The shroud is the visible cover over the foot and ballast of a pool cleaner whose tube leans 45°. Stations run up the tube axis from a datum 20 mm above the floor on the foot's vertical axis.

- Tube: 50.6 mm across at 51, 49.5 mm at 103, with a key 5 by 1.5 mm on its upper side.
- It stands on a seat at 51. A ring with a 74 mm flange clamps it at 103. It must not turn.
- A turning collar, 77 mm inside and 82 mm outside, starts at 104.
- It covers a ballast that reaches 99 mm forward, 44 mm back and 51 mm to each side, from 33 mm above the floor. Only the ballast's nose hangs lower, to 23 mm, and shows below the cover.
- Room: within 135 mm of the vertical axis, above 30 mm from the floor, below station 104.
- Trapped air must escape when the cleaner is dropped in; 300 cm³ would all but float it.
- Sun, chlorine, knocks; 30,000 a year.

Sun and looks call for ASA with a silver pigment, injection moulded from a polished cavity. The whole cover draws along the tube axis, so the tool needs no slides.

The skirt is about 185 mm long and 133 mm wide, narrows in a step, and flows into a round neck 83 mm across. Two shallow flutes run along each side. The neck's top is 3 mm thick.

Inside, a sleeve with a 2 mm wall reaches down to the seat at 51. It carries the clamping force straight through, so the skirt stays unloaded. The sleeve has 0.15 mm of play a side on the tapered tube, and a groove for the key.

Air gathers at the crown, on the upper side of the neck. A slot there, 4 mm wide over 40°, lets it out. The slot reaches past the edge of the 74 mm flange, so it stays open, and the collar hides it.

CAD program (CadQuery, mm):

```python
"""Shroud. Its z runs up the tube axis from the datum of the stations, and +x points to the underside of the tube."""

import math
import cadquery as cq

LEAN = 45
AXIS_Z = 20  # height over the floor at which it crosses the foot's vertical axis
TUBE = cq.Location((0, 0, AXIS_Z), (0, LEAN, 0))
PLAY = 0.3  # a side, so that sand washes out
DRAFT = 0.6
SLOPE = math.tan(math.radians(DRAFT))
S_SLEEVE = 51
S_NECK = 103
S_SHOULDER = 147
BARREL_D = 48.6
SLIP = 0.15  # a side, in the bores that slide onto the tapered barrel
KEY_W, KEY_H = 5, 1.5
SHROUD_Z, SHROUD_WALL, NECK_D, NECK_SWELL = 33, 3, 83, 0.12
SKIRT = ((-67, 116, 64.5, 68.5, 0.55, SHROUD_Z, SHROUD_Z, 0),
         (-65.6, 117, 64.3, 68.3, 0.55, SHROUD_Z + 1.2, SHROUD_Z + 1.2, 0),
         (-56, 109, 56, 52, 0.38, 42, 53, 4),
         (-54, 107.5, 54, 50.4, 0.36, 42.3, 53.3, 4),
         (-46, 101, 44, 46, 0.2, 48, 58, 4))
SKIRT_INSIDE = ((-62.5, 113.5, 61.5, 66, 0.55, SHROUD_Z, SHROUD_Z, 0),
                (-52.5, 106, 53, 49, 0.38, 39.8, 50.8, 4),
                (-44, 98.2, 41.4, 43.4, 0.2, 45.8, 55.8, 4))
SLEEVE_WALL = 1.6  # round the key groove, at the tip of the sleeve
SHROUD_SLEEVE_WALL = 2
FLUTES = (((78, 0.45), (38, 0.75)), ((64, 0.22), (40, 0.42)))  # from and to: angle on the outline, share of the skirt's height
FLUTE_R, FLUTE_DEPTH = 5, 0.7
VENT_R, VENT_W, VENT_ARC = 36.3, 4, 40


def polar(r, degrees):
    return r * math.cos(math.radians(degrees)), r * math.sin(math.radians(degrees))


def turned(*points):
    """A half section (radius, height), revolved about z."""
    return cq.Workplane("XZ").polyline(points).close().revolve(360, (0, 0, 0), (0, 1, 0))


def barrel_r(s):
    return BARREL_D / 2 + (S_SHOULDER - s) * SLOPE


def skirt_point(row, degrees):
    """A point on an outline of the shroud: 0 is its nose, 180 its heel."""
    x0, x1, rear, front, square, z0, z1, sag = row
    c, s = polar(1, degrees)
    r = 1 + square * ((c ** 16 + s ** 16) ** (-1 / 16) - 1)
    f = (r * c + 1) / 2
    place = cq.Location((x0 + (x1 - x0) * f, r * s * (rear + (front - rear) * f), z0 + (z1 - z0) * f - 4 * sag * f * (1 - f)))
    return cq.Vector(*(TUBE.inverse * place).toTuple()[0])


def shroud_form(skirt, neck_d, neck_s):
    """The skirt, ruled from outline to outline, and the neck that flows from the last of them to a circle."""
    angles = [k * 180 / 32 for k in range(33)]
    outlines = [[skirt_point(row, a) for a in angles] for row in skirt]
    top = [cq.Vector(*polar(neck_d / 2, a), neck_s) for a in angles]
    middle = [(a + b) * 0.5 + cq.Vector(a.x - b.x, a.y - b.y, 0) * NECK_SWELL for a, b in zip(outlines[-1], top)]
    rails = [
        cq.Edge.makeSpline(
            row,
            tangents=[cq.Vector(0, row[1].y, 0), cq.Vector(0, -row[-2].y, 0)],
            parameters=list(range(33)),
            scale=False,
        )
        for row in (*outlines, middle, top)
    ]
    skirt_rails = rails[:-2]
    neck = cq.Solid.makeLoft([cq.Wire.assembleEdges([rail]) for rail in rails[-3:]])
    side = [
        *[cq.Face.makeRuledSurface(a, b) for a, b in zip(skirt_rails, skirt_rails[1:])],
        *[face for face in neck.Faces() if face.geomType() != "PLANE"],
    ]
    ends = [
        cq.Face.makeFromWires(cq.Wire.assembleEdges([rail, rail.mirror("XZ")]))
        for rail in (rails[0], rails[-1])
    ]
    shell = cq.Shell.makeShell([*side, *[face.mirror("XZ") for face in side], *ends])
    return cq.Solid.makeSolid(shell).fix()


def keyway(bottom, top, side=SLIP):
    """The groove that takes the key of the tube; it narrows upward."""
    grow = (top - bottom) * SLOPE
    return (
        cq.Workplane("XY", origin=(-barrel_r(bottom), 0, bottom))
        .rect(2 * (KEY_H + PLAY), KEY_W + 2 * (grow + side))
        .extrude(top - bottom, taper=DRAFT)
    )


def flute(start, end):
    """A shallow groove along the skirt, between two places on it."""
    sections = []
    for k in range(9):
        angle, up = (a + (b - a) * k / 8 for a, b in zip(start, end))
        on = lambda a: skirt_point(SKIRT[1], a) * (1 - up) + skirt_point(SKIRT[2], a) * up
        along, across = on(angle + 1) - on(angle - 1), skirt_point(SKIRT[2], angle) - skirt_point(SKIRT[1], angle)
        out = along.cross(across).normalized()
        depth = FLUTE_DEPTH if 0 < k < 8 else -0.3
        plane = cq.Plane(on(angle) + out * (FLUTE_R - depth), xDir=out, normal=along)
        circle = cq.Wire.makeCircle(FLUTE_R, cq.Vector(0, 0, 0), cq.Vector(0, 0, 1))
        sections.append(circle.moved(cq.Location(plane)))
    return cq.Solid.makeLoft(sections)


def upright(origin, degrees):
    """A workplane that stands on origin, with its x in the direction of the angle and its y up."""
    c, s = polar(1, degrees)
    return cq.Workplane(cq.Plane(origin, xDir=(c, s, 0), normal=(s, -c, 0)))


under, bore = S_NECK - SHROUD_WALL, barrel_r(S_SLEEVE) + SLIP
grow, tip = (S_NECK - S_SLEEVE) * SLOPE, bore + SHROUD_SLEEVE_WALL

shroud = cq.Workplane(obj=shroud_form(SKIRT, NECK_D, S_NECK))
for ends in FLUTES:
    groove = flute(*ends)
    shroud = shroud.cut(cq.Workplane(obj=groove)).cut(cq.Workplane(obj=groove.mirror("XZ")))
shroud = shroud.cut(cq.Workplane(obj=shroud_form(SKIRT_INSIDE, NECK_D - 2 * SHROUD_WALL, under)))

# Sleeve that stands on the seat, with the groove for the key of the tube
key_wall = (
    cq.Workplane("XY", origin=(-barrel_r(S_SLEEVE), 0, under))
    .rect(2 * (KEY_H + PLAY + grow + SLEEVE_WALL), KEY_W + 4 * grow + 2 * (SLIP + SLEEVE_WALL))
    .extrude(S_SLEEVE - under, taper=DRAFT)
)
shroud = (
    shroud
    .union(turned((0, S_SLEEVE), (tip, S_SLEEVE), (tip + grow, under), (0, under)))
    .union(key_wall)
    .cut(turned((0, S_SLEEVE), (bore + PLAY, S_SLEEVE), (bore, S_SLEEVE + PLAY), (barrel_r(S_NECK) + SLIP, S_NECK), (0, S_NECK)))
    .cut(keyway(S_SLEEVE, S_NECK))
)

# Vent at the crown, under the collar: it opens past the flange of the clamping ring, and lets the air out as the cleaner is flooded
half_w = VENT_W / 2
half_top = half_w - SHROUD_WALL * math.tan(math.radians(1))
first, last = 180 - VENT_ARC / 2, 180 + VENT_ARC / 2
vent = (
    upright((0, 0, under), first)
    .polyline([(VENT_R - half_w, 0), (VENT_R + half_w, 0), (VENT_R + half_top, SHROUD_WALL), (VENT_R - half_top, SHROUD_WALL)])
    .close()
    .revolve(VENT_ARC, (0, 0, 0), (0, 1, 0))
)
for angle, start in ((first, first + 180), (last, last)):
    vent = vent.union(
        upright((*polar(VENT_R, angle), under), start)
        .polyline([(0, 0), (half_w, 0), (half_top, SHROUD_WALL), (0, SHROUD_WALL)])
        .close()
        .revolve(180, (0, 0, 0), (0, 1, 0))
    )

result = shroud.cut(vent)
```
